A leg prosthesis has a hydraulic damper in its hollow shin. This part closes the opening behind the damper and comes off for service.

Datum: tube axis at knee height, x forward, z up, mm.
- Shin outline to continue: half width 33.5 and back at x −31 at z −60; 31.5 and −30.5 at z −90.
- Opening's edge: upright at x −13 from z −58 to −89, then down and backward at 40 degrees, with a 30 mm corner radius.
- On the inside of the shin's wall, the lower part of that edge passes about x −22, z −96 at 16 mm to each side of the middle, and x −19, z −93 at 19 mm.
- An M4 shoulder screw enters through each side of the shin at x 1, z −67. Its shoulder ends 24 mm from the middle.
- The damper swings back to x −27. Beside the screws, its leads reach 18.5 mm to each side.
- In deep flexion the socket needs a hollow of 17.5 mm radius about z −68 in the middle, and all space above a 45 degree slope that falls backward from x −13, z −57.
- Rain, sweat, knocks. 600 a year.

The cover has to follow a curved shin, clear a moving damper and come off often. I mould it in glass-filled nylon, 2.2 mm thick, which leaves room behind the damper. Sheet could not follow the outline and carry the fixings too.

Two ears reach forward inside the shin to the side screws. They are about 4 mm thick, with their inner faces 20 mm from the middle, so they pass outside the leads. A 5 mm hole in each takes a heat-set M4 insert, since a thread in nylon would wear with repeated service. Two tongues at the bottom hook over the inner edge of the opening, so two screws are enough.

The seam is 0.3 mm. The upper edge slopes at 45 degrees and has a scoop of 19 mm radius for the socket, with 3 degrees of draft. The mould opens backward, with a slide behind each tongue. The ear holes are drilled in a jig, which saves two more slides.

The model, in FreeCAD:

```python
"""Rear cover."""

import math
import FreeCAD as App
import Part
from FreeCAD import Vector

SIDE_DISC = (1, -67)
SHIN_ROWS = [
    (-224, 22, -22, 22, 0, 2, 2),
    (-204, 24, -24, 24, 0, 2, 2),
    (-185, 25.5, -25.5, 25.5, 0, 2.2, 2.1),
    (-154, 28, -27, 28, 1, 2.9, 2.1),
    (-122, 30, -29, 31, 2, 2.9, 2.4),
    (-90, 31.5, -30.5, 37, 4, 2.5, 2.6),
    (-60, 33.5, -31, 46, 5, 2.5, 2.5),
    (-30, 35.5, -32.5, 54.5, 5, 2.5, 2.8),
    (-12, 36, -33.5, 57, 5, 2.5, 3.2),
    (26, 36.5, -34, 57.5, 5, 2.5, 3.4),
]
COVER_WALL, SEAM = 2.2, 0.3
RIM_X, RIM_TOP, RIM_BOTTOM, RIM_R = -13, -58, -89, 30  # seam between shin and cover; below it the shin is a closed tube
RIM_SLANT, COVER_SLANT = 40, 45  # slopes of the cover's lower and upper edges
SCOOP_R, SCOOP_Z, SCOOP_DRAFT = 19, -68, 3  # the cover's upper edge dips where the socket comes down in deep flexion
EAR_R, EAR_Y, EAR_WALL = 7, 20, 4
TONGUE, TONGUE_RUN, TONGUE_THICK, TONGUE_LENGTH = (-21.4, 16, -95.3), (2.8, 3, 3.3), 2.2, 4.2  # each hooks over the rim's inner edge, and runs along it


def spline(points, start, end):
    """A cubic through the points at parameters 0, 1, 2 and so on, with the given derivatives at its ends."""
    last = len(points) - 1
    poles = [points[0], points[0] + start * (1 / 3), *points[1:-1], points[-1] - end * (1 / 3), points[-1]]
    for _ in range(30):  # settles the inner poles
        for k in range(1, last):
            before = 3 if k == 1 else 2
            after = 3 if k == last - 1 else 2
            poles[k + 1] = (points[k] * 12 - poles[k] * before - poles[k + 2] * after) * (1 / (12 - before - after))
    curve = Part.BSplineCurve()
    curve.buildFromPolesMultsKnots(poles, [4] + [1] * (last - 1) + [4], [float(k) for k in range(last + 1)], False, 3)
    return curve.toShape()


def cross_section(z, half, back, front, mid, n_front, n_back):
    """A level outline of two half superellipses that meet at the widest line."""
    edges = []
    for reach, n in ((front - mid, n_front), (back - mid, n_back)):
        fine = []
        for k in range(401):
            t = k * math.pi / 400
            x = mid + reach * (abs(math.sin(t)) ** (2 / n) if 0 < k < 400 else 0)
            y = half * math.copysign(abs(math.cos(t)) ** (2 / n), math.cos(t))
            fine.append(Vector(x, y, z))
        run = [0]
        for a, b in zip(fine, fine[1:]):
            run.append(run[-1] + (b - a).Length)
        points = [fine[0]]
        for k in range(1, 16):
            s = run[-1] * k / 16
            i = sum(r <= s for r in run) - 1
            points.append(fine[i] + (fine[i + 1] - fine[i]) * ((s - run[i]) / (run[i + 1] - run[i])))
        points.append(fine[-1])
        way = Vector(math.copysign(run[-1] / 16, reach), 0, 0)
        edges.append(spline(points, way, way * -1))
    return Part.Wire(edges)


def evenly(rows, count=24):
    """Rows at even steps, on curves through the given ones that never overshoot."""
    steps = [math.hypot(b[0] - a[0], max(abs(v - u) for u, v in zip(a[1:4], b[1:4]))) for a, b in zip(rows, rows[1:])]
    rates = [[(v - u) / h for u, v in zip(a, b)] for a, b, h in zip(rows, rows[1:], steps)]
    slopes = [rates[0], *([2 * p * q / (p + q) if p * q > 0 else 0 for p, q in zip(a, b)] for a, b in zip(rates, rates[1:])), rates[-1]]
    ends = [sum(steps[:k + 1]) for k in range(len(steps))]
    for i in range(count):
        s = i * ends[-1] / (count - 1)
        k = min(sum(end <= s for end in ends), len(steps) - 1)
        h = steps[k]
        t = 1 - (ends[k] - s) / h
        yield [(1 + 2 * t) * (1 - t) ** 2 * a + t * (1 - t) ** 2 * h * p + t * t * (3 - 2 * t) * b + t * t * (t - 1) * h * q for a, b, p, q in zip(rows[k], rows[k + 1], slopes[k], slopes[k + 1])]


def inset(rows, wall):
    """The rows of a surface that lies wall inside, measured square to it."""
    for k, row in enumerate(rows):
        a, b = rows[max(k - 1, 0)], rows[min(k + 1, len(rows) - 1)]
        w, back, front = (wall * math.hypot(1, (b[i] - a[i]) / (b[0] - a[0])) for i in (1, 2, 3))
        yield (row[0], row[1] - w, row[2] + back, row[3] - front, *row[4:])


def skin(rows):
    """A smooth solid through the rows."""
    return Part.makeLoft([cross_section(*row) for row in evenly(rows)], True, False, False, 8)


def room(rows, wall):
    """The hollow of a shell, open at both ends."""
    first, *rows, last = inset(rows, wall)
    return skin([(first[0] - 1, *first[1:]), *rows, (last[0] + 1, *last[1:])])


RIM_END = (-45, RIM_BOTTOM - (45 + RIM_X) * math.tan(math.radians(RIM_SLANT)))


def behind_seam():
    """All that lies behind the seam."""
    x = RIM_X - SEAM
    view = [(x, RIM_TOP + 5), (RIM_END[0], RIM_TOP + 5), (RIM_END[0] - SEAM, RIM_END[1] + SEAM / 2), (x, RIM_BOTTOM + SEAM / 2)]
    outline = Part.makePolygon([Vector(u, -50, v) for u, v in view + view[:1]])
    block = Part.Face(outline).extrude(Vector(0, 100, 0))
    corner = Vector(x, 0, RIM_BOTTOM + SEAM / 2)
    return block.makeFillet(RIM_R, [e for e in block.Edges if e.CenterOfMass.isEqual(corner, 0.001)])


def ear_outline(x, y, grow):
    """An ear's section at x, larger by grow on every side."""
    half, tall, z = (EAR_WALL - 0.2) / 2 + grow, EAR_R + grow, SIDE_DISC[1] - 1.5
    corners = [(y - half, z - tall), (y + half, z - tall), (y + half, z + tall), (y - half, z + tall)]
    return Part.makePolygon([Vector(x, u, v) for u, v in corners + corners[:1]])


def cover_fittings():
    """The cover's ears, which reach forward to the side screws, and the two tongues that hook into the shin."""
    x, y, root = TONGUE
    front, tip = x + TONGUE_THICK, root - TONGUE_LENGTH
    inside = room(SHIN_ROWS, COVER_WALL / 2)
    fittings = []
    for way in (-1, 1):
        ear_x, ear_y = SIDE_DISC[0] + EAR_R, way * (EAR_Y + EAR_WALL / 2)
        ear = Part.makeLoft([ear_outline(ear_x, ear_y, 0), ear_outline(ear_x - 36, ear_y, 36 * math.tan(math.radians(0.6)))], True, True)
        view = [(x + 0.6, tip), (front, tip + 0.1), (front, root + 2), (x - 7, root + 2.2), (x - 7, root - 5), (x, root), (x, tip + 1.5)]
        outline = Part.makePolygon([Vector(u, way * y, v) for u, v in view + view[:1]])
        tongue = Part.Face(outline).extrude(Vector(TONGUE_RUN[0], way * TONGUE_RUN[1], TONGUE_RUN[2]))
        fittings += [ear.common(inside), tongue.common(inside)]
    return fittings


def cover_moulding():
    cover = skin(SHIN_ROWS).common(behind_seam())
    cover = cover.cut(room(SHIN_ROWS, COVER_WALL))
    depth = RIM_X - RIM_END[0]
    scoop_end = SCOOP_R + depth * math.tan(math.radians(SCOOP_DRAFT))
    cover = cover.cut(Part.makeCone(scoop_end, SCOOP_R, depth, Vector(RIM_END[0], 0, SCOOP_Z), Vector(1, 0, 0)))
    cover = cover.multiFuse(cover_fittings()).removeSplitter()
    above = Part.makeBox(200, 200, 200, Vector(-100, -100, 0))
    above = above.rotated(Vector(0, 0, 0), Vector(0, 1, 0), -COVER_SLANT).translated(Vector(RIM_X - SEAM, 0, RIM_TOP))
    return cover.cut(above)


cover = cover_moulding()
for way in (-1, 1):  # for heat-set inserts
    at = Vector(SIDE_DISC[0], way * (EAR_Y + EAR_WALL + 1), SIDE_DISC[1])
    cover = cover.cut(Part.makeCylinder(5 / 2, EAR_WALL + 3, at, Vector(0, -way, 0)))

result = cover
Part.show(result)
```
